Right-hand side of a 35 mm wide, 690 V switch pole. Datum: rotor axis at the seam.

- Left half: 60 deep, 102 high, 2 mm walls. Four M4 rods clamp both, 24.5 behind and 19 in front, 37.5 up and down.
- Rotor: 26 mm journal through the side; 54.6 mm disc at the seam.
- Terminals, 20 × 3 mm, leave top and bottom, 3 to 6 in front. Their contact tongues and the fuse lugs' stand 5 to 8 right (top terminal, bottom lug) and left (the others).
- Fuse lugs 39 to 42 in front, with live nut blocks, 14 × 8 × 21, behind them, 32.5 to 53.5 up and down.
- Arc plates, 1 mm, three behind and three in front, 18.5 to 27.5 from the axis; gas leaves at top and bottom.
- Lock bar slides across, 34 to 38 in front, 2 to 7.2 up.
- Cover, 112.4 high inside: latch windows 7.6 × 4, 19 to 23 in front.
- M3 foot nuts, 11 right, 43.8 up and down.
- Panel 32 behind; 8 mm creepage through the rear seam.

The lid insulates, locates a dozen pieces and meets arcs, so it is moulded in flame-retardant glass-filled polyamide with 2 mm walls. It is parted at the seam, so that the inside forms on the core.

The rear seam decides much of the shape. A plain butt joint would leave only the wall's 2 mm between live parts and the panel. A lap 1.4 mm thick reaches 8 mm over the left half, which makes at least 10 mm, and still stands 0.5 mm clear of the panel.

Spigots round the upper rods and sockets round the lower ones set the halves together. The rear pair is tight and the front pair clear, so they don't fight.

Combs 3 mm high pinch the arc plates. Behind them the wall steps outwards, to let the gas past. A tunnel guides the lock bar. Hoods cover the nut blocks across both halves, because these stand out beyond the pole's ends. Barbs 7 mm wide, ramped both ways, let the cover push on and pull off.

The model, in build123d:

```python
"""Pole lid. The right-hand side. It laps the seam wherever that lies between live metal and the panel or a hand."""

from contextlib import contextmanager
from build123d import *

SIDE = Plane.YZ
CUT = Mode.SUBTRACT
DRAFT = 0.5
FLOOR_R = 0.8
PITCH = 35
BACK = 30
WALL = 2
HUB_R = 13
HUB_BORE = HUB_R + 0.15
TIES = [(y, z) for y in (24.5, -19) for z in (37.5, -37.5)]
TIE_HOLE = 4.4
TIE_SPIGOT = 5.8
TIE_SOCKET = 6
FOOT_W = 13
FOOT_HOLE_Z = 43.8
BAR_REAR = 34
BAR_FRONT = 38
BAR_LOW = 2
BAR_TOP = 7.2
HALF, POLE_TOP = PITCH / 2, 51
BAR_W = 20
BAR_T = 3
TERMINAL_FACE = 6
TERMINAL_SLOT, GAS_OUTLET = (-TERMINAL_FACE - 0.15, BAR_T - TERMINAL_FACE + 0.15), (13, 16)
CONTACT_X = 6.5
SEAT_FACE = 42
NUT_W = 14
NUT_ENDS = (32.5, 53.5)
NUT_FLOOR = 29.6
TERMINAL_FOLD = (32, 46)
LUG_FOLD = (9, 25)
CHUTE, COMB_H, PLATE_T, PLATE_IN, PLATE_OUT, PLATE_BARB = (5.5, 2.3, -0.9), 3, 1, 18.5, 27.5, 0.3
LAP_REAR, LAP_FRONT, LAP_TOP, LAP_T, DUCT, SHIELD = 8, 4.5, 41, 1.4, (-9, 7.5), 10  # the seam's laps, the chutes' exhausts, the terminals' shields
COVER_TOP = 58
COVER_END = 1.8
LATCH_CATCH = 19
BARB_W = 7
BARB_H = 0.8
COVER_ROOF = COVER_TOP - COVER_END
SEAT_TOP = COVER_ROOF - 0.25


@contextmanager
def prism(plane, start, end, mode=Mode.ADD, draft=DRAFT):
    """Extrudes the sketch drawn inside from start to end; it narrows on the way by the draft."""
    root = plane.offset(start)
    with BuildSketch(root, mode=Mode.PRIVATE) as sketch:
        yield
    way = plane.z_dir * (end - start)
    bodies = [Solid.extrude(face, way) for face in sketch.sketch.faces()]
    if draft:
        upright = lambda face: abs(face.normal_at().dot(plane.z_dir)) < 0.01
        bodies = [body.draft(body.faces().filter_by(upright), Plane(root.origin, z_dir=way), draft) for body in bodies]
    add(bodies, mode=mode)


def rect(u0, u1, v0, v1, r=0, mode=Mode.ADD):
    with Locations(((u0 + u1) / 2, (v0 + v1) / 2)):
        if r:
            RectangleRounded(abs(u1 - u0), abs(v1 - v0), r, mode=mode)
        else:
            Rectangle(abs(u1 - u0), abs(v1 - v0), mode=mode)


def rounds(d, *places, mode=Mode.ADD):
    with Locations(*places):
        Circle(d / 2, mode=mode)


def outline(*points, mode=Mode.ADD):
    face = Face(Wire.make_polygon(points))
    add(face if face.normal_at().Z > 0 else -face, mode=mode)


def round_floor(plane, floor):
    """Rounds the edges at the bottom of the room just cut."""
    fillet(faces().filter_by(lambda face: plane.offset(floor).contains(face.center())).sort_by(SortBy.AREA)[-1].edges(), FLOOR_R)


def pole_shell(chutes, slot):
    """What the two sides of a pole share, drawn as the right-hand one; chutes turns its two combs and slot lengthens its rear socket"""
    floor, inner, flank = HALF - WALL, BACK - WALL, CONTACT_X + BAR_T / 2
    foot_x, seat = HALF - FOOT_W / 2, SEAT_FACE - BAR_T
    posts, channel = [(21, 24), (7, 40)], (TERMINAL_SLOT[0] - 1.8, TERMINAL_SLOT[1] + 1.8)
    combs = lambda v: [Rot(Z=chutes + turn) * Pos((PLATE_IN + PLATE_OUT) / 2, -v if chutes else v) for turn in (0, 180)]
    with prism(SIDE, 0, HALF):
        rect(-BACK, BACK, -POLE_TOP, POLE_TOP)
    for z in (-1, 1):
        with prism(SIDE, 0, floor + 0.6):  # rib under the fuse seat
            rect(-inner - 1, -seat, z * (NUT_ENDS[0] - 0.3 - WALL), z * (NUT_ENDS[0] - 0.3))
        with prism(SIDE, 0, NUT_W / 2 + 0.2 + WALL):  # cage for the nut block
            rect(-inner - 1, -seat, z * (NUT_ENDS[0] - 1), z * (POLE_TOP - 0.5))
            rect(-NUT_FLOOR - 0.2, -seat, z * (NUT_ENDS[0] - 1), z * NUT_ENDS[1])
        with prism(SIDE, 0, NUT_W / 2 + 0.2, CUT):
            rect(-NUT_FLOOR, -SEAT_FACE, z * (NUT_ENDS[0] - 0.3), z * (NUT_ENDS[1] + 0.3))
    with prism(SIDE, 0, floor, CUT):
        rect(-inner, inner, WALL - POLE_TOP, POLE_TOP - WALL, r=1.2)
    round_floor(SIDE, floor)
    with prism(SIDE, floor, 0):  # tie tubes, and the channel for the other side's terminal
        rounds(9.4, *TIES)
        rect(*channel, 1 - POLE_TOP, 1.8 - TERMINAL_FOLD[0])
        rect(channel[0], 4, -TERMINAL_FOLD[0], 1.8 - TERMINAL_FOLD[0])
    with prism(SIDE, 0, -SHIELD):  # it runs on under the terminal's fold, which keeps the arc of the other bridge off it
        rect(channel[0] + 0.15, TERMINAL_SLOT[0], WALL - POLE_TOP + 0.2, 1.65 - TERMINAL_FOLD[0])
        rect(channel[0] + 0.15, 3.85, 0.15 - TERMINAL_FOLD[0], 1.65 - TERMINAL_FOLD[0])
    with prism(SIDE, floor, foot_x - 5):  # blisters over the foot nuts
        for z in (-1, 1):
            rect(22, inner + 1, z * (FOOT_HOLE_Z - 4.3), z * (POLE_TOP - 1))
    with prism(SIDE, floor, flank + 0.1):  # posts that hold the terminals' tongues
        rounds(4, *posts)
    with prism(SIDE, floor, BAR_T - flank + 0.1):
        rounds(4, *[(y, -z) for y, z in posts])
    with prism(SIDE, floor, floor - COMB_H, draft=0), Locations(*combs(CHUTE[1])):
        Rectangle(PLATE_OUT - PLATE_IN + 3, CHUTE[0] - CHUTE[-1] + 4.2)
    with prism(SIDE, floor - COMB_H, floor, CUT, 0), Locations(*[place for v in CHUTE for place in combs(v)]):
        Rectangle(PLATE_OUT - PLATE_IN + 2 * PLATE_BARB - 0.09, PLATE_T - 0.08)
    with prism(SIDE, 0, -TIE_SPIGOT):  # spigots above, sockets below: the rear ones are tight, in a hole and a slot, and the front ones clear
        rounds(6.7, TIES[0])
        rounds(6.2, TIES[2])
    with prism(SIDE, 0, TIE_SOCKET, CUT):
        rounds(6.8, TIES[3])
        with Locations(TIES[1]):
            SlotOverall(6.66 + slot, 6.66, rotation=90) if slot else Circle(6.66 / 2)
    with prism(SIDE, HALF, -TIE_SOCKET, CUT):
        rounds(TIE_HOLE + 0.3, *TIES)
    with prism(SIDE, HALF, floor, CUT, 0):
        Circle(HUB_BORE)
    with prism(SIDE, 0, BAR_W / 2 + 0.1, CUT):  # terminal slots and gas outlets
        for z in (-1, 1):
            rect(*TERMINAL_SLOT, z * (POLE_TOP - WALL - 0.5), z * (POLE_TOP + 1))
            rect(*GAS_OUTLET, z * (POLE_TOP - WALL - 0.5), z * (POLE_TOP + 1))
    with prism(SIDE, 0, 14.1, CUT):
        rect(*TERMINAL_SLOT, WALL - POLE_TOP - 0.15, 0.15 - TERMINAL_FOLD[0])
    with prism(SIDE, 0, flank + 0.1, CUT):  # the fuse lug passes the front wall between this notch and the other side's tongue
        rect(-BACK - 1, 1 - inner, -LUG_FOLD[1] - 0.1, -LUG_FOLD[0] + 0.1)
    with prism(SIDE, 0, BAR_T - flank + 0.1):
        rect(-BACK, -inner, *LUG_FOLD)
    for (y0, y1), wide, end in (((inner - 2.7, inner + 0.06), 5.8, foot_x - 3.3), ((23.5, BACK + 1), 3.4, foot_x - 1.7)):
        with prism(SIDE, HALF, end, CUT):  # traps for the foot nuts
            for z in (-FOOT_HOLE_Z, FOOT_HOLE_Z):
                rect(y0, y1, z - wide / 2, z + wide / 2)


reach, lap, duct_end = HALF - WALL + 0.6, (BACK + 0.1, BACK + 0.1 + LAP_T), HALF - WALL - COMB_H
barb = [(LATCH_CATCH - 0.15, POLE_TOP + 1), (LATCH_CATCH - 0.15, COVER_ROOF - 0.2), (LATCH_CATCH + 0.05 + BARB_H, COVER_ROOF + BARB_H),
        (LATCH_CATCH + 1.4, COVER_ROOF + BARB_H), (LATCH_CATCH + 3.6, COVER_ROOF - 0.4), (LATCH_CATCH + 3.6, POLE_TOP + 1)]
with BuildPart() as part:
    pole_shell(chutes=0, slot=0)
    with prism(SIDE, 0, 3.5):
        rect(BACK - 1, lap[1], -LAP_TOP, LAP_TOP)
    with prism(SIDE, 0, -LAP_REAR):
        rect(*lap, -LAP_TOP, LAP_TOP)
    with prism(SIDE, 0, duct_end + 1.5):  # the walls step out behind both chutes, to let their gas through
        rect(BACK - 1, lap[1], DUCT[0] - 1.5, DUCT[1] + 1.5)
        rect(1 - BACK, -lap[1], -DUCT[1] - 1.3, 1.5 - DUCT[0])
    with prism(SIDE, 0, -LAP_FRONT):
        rect(-lap[0], -lap[1], -DUCT[1] - 1.3, 1.5 - DUCT[0])
        rect(1 - BACK, -lap[1], LUG_FOLD[0], 1.5 - DUCT[0])
    with prism(SIDE, 0, reach):  # the lock bar's guide
        rect(1 - BACK, -BAR_FRONT - WALL, BAR_LOW - 1.6, BAR_TOP + 1.6)
    with prism(SIDE, 0, HALF, CUT):
        rect(-BAR_FRONT - 0.3, -BAR_REAR + 0.3, BAR_LOW - 0.3, BAR_TOP + 0.3)
    with prism(SIDE, 0, duct_end, CUT), PolarLocations(0, 2):
        rect(PLATE_OUT, lap[0], *DUCT)
    for z in (-1, 1):
        for way, underside in ((1, POLE_TOP - 1), (-1, POLE_TOP + 0.1)):  # one hood over the nut block, across both sides
            with prism(SIDE, 0, way * reach):
                rect(1.5 - NUT_FLOOR, BAR_T - SEAT_FACE, z * (NUT_ENDS[1] + 0.2), z * SEAT_TOP)
                rect(1.5 - NUT_FLOOR, -NUT_FLOOR, z * underside, z * SEAT_TOP)
                rect(0.5 - LATCH_CATCH, -NUT_FLOOR, z * underside, z * (POLE_TOP + 1.6))
            with prism(SIDE, 0, way * BARB_W / 2):  # barb for the cover's latch, ramped both ways
                outline(*[(-depth, z * height) for depth, height in barb])
        with prism(SIDE, NUT_W / 2 + 0.2, NUT_W / 2 + WALL, draft=0):
            rect(-NUT_FLOOR + 0.5, BAR_T - SEAT_FACE + 0.1, z * (POLE_TOP - 1), z * (SEAT_TOP - 1))

result = part.part
```
